- Job: upper deck of a six-armed drone. It ties the arm roots together and carries the electronics under a round cover.
- Datum: centre of the plate, x along the first arm; arms every 60°.
- Each arm has threaded holes at 84 mm out, 7.7 mm either side, and at 103.5 mm out, 11.3 mm either side. All screws are M2.5.
- An antenna mast stands on the plate at x = -78. Its foot shares the two inner screws of the arm at 180°, at (-84, ±7.7).
- Landing gear posts: M2.5 at x = ±41.7 and ±57.7, y = ±14.5.
- Cover: four M2.5 studs on radius 65.5, at 30°, 120°, 210° and 300°. Openings must stay within radius 50.
- Four rubber dampers at (±28, ±22), with 5 mm necks made for a 2 mm plate.
- Leads rise at y = ±42 to ±44, between x = -12 and 12. A 44 x 26 mm radio, centred at (0, -10) on the deck below, and solder pads at (±8, 10) must be reached from above.
- Loads in the plane: 66 N from an arm in flight, 150 N from a leg at landing.
- Dry outdoor use; 2,000 a year.

The loads lie in the plane and are small, but the hole pattern is dense and many leads pass through. A flat insulating sheet fits that. I choose 2 mm FR4 without copper, drilled and profiled by a board shop, so there is no forming tool to pay for. The thickness is what the damper necks grip.

The outline is a hexagon 152 mm across flats, with a 30 mm wide lobe over each arm, out to 109.5 mm. That leaves 15 - 11.3 - 1.4 = 2.3 mm beside the outer arm holes. An arm's 66 N over the lobe's net section of (30 - 2 x 2.8) x 2 = 49 mm² is 1.4 MPa. Inner corners have a 5 mm radius.

Two slots of 32 x 12 mm pass the leads. Their far corners reach radius 49.2, just inside the cover's limit. A 48 x 30 mm hatch opens over the pads and most of the radio. Screw holes are 2.8 mm, which lets six separate arms find their places.

The part in build123d (millimetres):

```python
"""Top plate."""

import math
from build123d import *

SIDES = (1, -1)
ARMS = 6
ARM_STEP = 360 / ARMS
ARM_TOP = 204  # above the floor
BAY_H = 28  # between the plates
PLATE_T = 2
DECK = ARM_TOP - BAY_H  # upper face of the deck below
BELLY = DECK - PLATE_T  # its underside
PLATE_FLAT_R, LOBE_R, LOBE_W = 76, 109.5, 30
PLATE_INSIDE_R, PLATE_CORNER_R = 5, 2
CLEAR_M25 = 2.8
LEAD_SLOT_Y, LEAD_SLOT_L, LEAD_SLOT_W = 42, 32, 12  # in the top plate, under the dome
HATCH = (48, 30, 4)  # in the top plate: the way to the radio receiver and the battery pads
INNER_SCREW, OUTER_SCREW = (84, 7.7), (103.5, 11.3)
SPACER_R = 65.5
SPACER_CLOCK = 30
MAST_X = -78
DAMPER_NECK = 5
FC_DAMPER = (28, 22)
FOAM_D = 18
SKID_X = 141
SKID_Z = FOAM_D / 2
SPLAY = 30
LEG_SPAN = (BELLY - SKID_Z) / math.cos(math.radians(SPLAY))  # along the leg, from the underside of the deck below to the skid's axis
LEG_X = SKID_X - LEG_SPAN * math.sin(math.radians(SPLAY))
MOUNT_BOLT_XS = (-4, 12)
MOUNT_BOLT_Y = 14.5


def polar(radius, degrees):
    return radius * math.cos(math.radians(degrees)), radius * math.sin(math.radians(degrees))


def on_arm(k, x, y, z=0):
    """A point of arm k in the aircraft's frame."""
    return tuple((Rot(0, 0, k * ARM_STEP) * Pos(x, y, z)).position)


def corners(x, y):
    return [(i * x, j * y) for i in SIDES for j in SIDES]


ARM_TOP_HOLES = [(x, s * y) for x, y in (INNER_SCREW, OUTER_SCREW) for s in SIDES]
SPACERS = [polar(SPACER_R, SPACER_CLOCK + 90 * k) for k in range(4)]
BRACES = corners(LEG_X + sum(MOUNT_BOLT_XS) / 2, MOUNT_BOLT_Y)
BRACE_HOLES = [(x - sum(MOUNT_BOLT_XS) / 2, 0) for x in MOUNT_BOLT_XS]
MOUNT_BOLTS = [(x + u, y) for x, y in BRACES for u, _ in BRACE_HOLES]
MAST_EARS = [(-MAST_X - INNER_SCREW[0], s * INNER_SCREW[1]) for s in SIDES]
ROOF_SCREWS = [on_arm(k, *p)[:2] for k in range(ARMS) for p in ARM_TOP_HOLES if k != ARMS // 2 or p[0] != INNER_SCREW[0]] + MOUNT_BOLTS
TOP_PLATE_HOLES = ([(p, CLEAR_M25) for p in ROOF_SCREWS + SPACERS + [(MAST_X + x, y) for x, y in MAST_EARS]]
                   + [(p, DAMPER_NECK) for p in corners(*FC_DAMPER)])


def plate_outline():
    """Six-lobed outline, without its openings."""
    with BuildSketch() as outline:
        RegularPolygon(PLATE_FLAT_R, ARMS, major_radius=False)
        with PolarLocations(LOBE_R / 2, ARMS):
            Rectangle(LOBE_R, LOBE_W)
        fillet([v for v in outline.vertices() if math.hypot(v.X, v.Y) < LOBE_R], PLATE_INSIDE_R)
        fillet([v for v in outline.vertices() if math.hypot(v.X, v.Y) > LOBE_R], PLATE_CORNER_R)
    return outline.sketch


def top_plate_outline():
    with BuildSketch() as outline:
        add(plate_outline())
        with Locations(*[(0, s * LEAD_SLOT_Y) for s in SIDES]):
            SlotOverall(LEAD_SLOT_L, LEAD_SLOT_W, mode=Mode.SUBTRACT)
        RectangleRounded(*HATCH, mode=Mode.SUBTRACT)
    return outline.sketch


outline = top_plate_outline()
holes = TOP_PLATE_HOLES
thickness = PLATE_T

with BuildPart() as plate:
    extrude(outline, amount=thickness)
    for place, d in holes:
        with Locations(place):
            Hole(d / 2)

result = plate.part
```
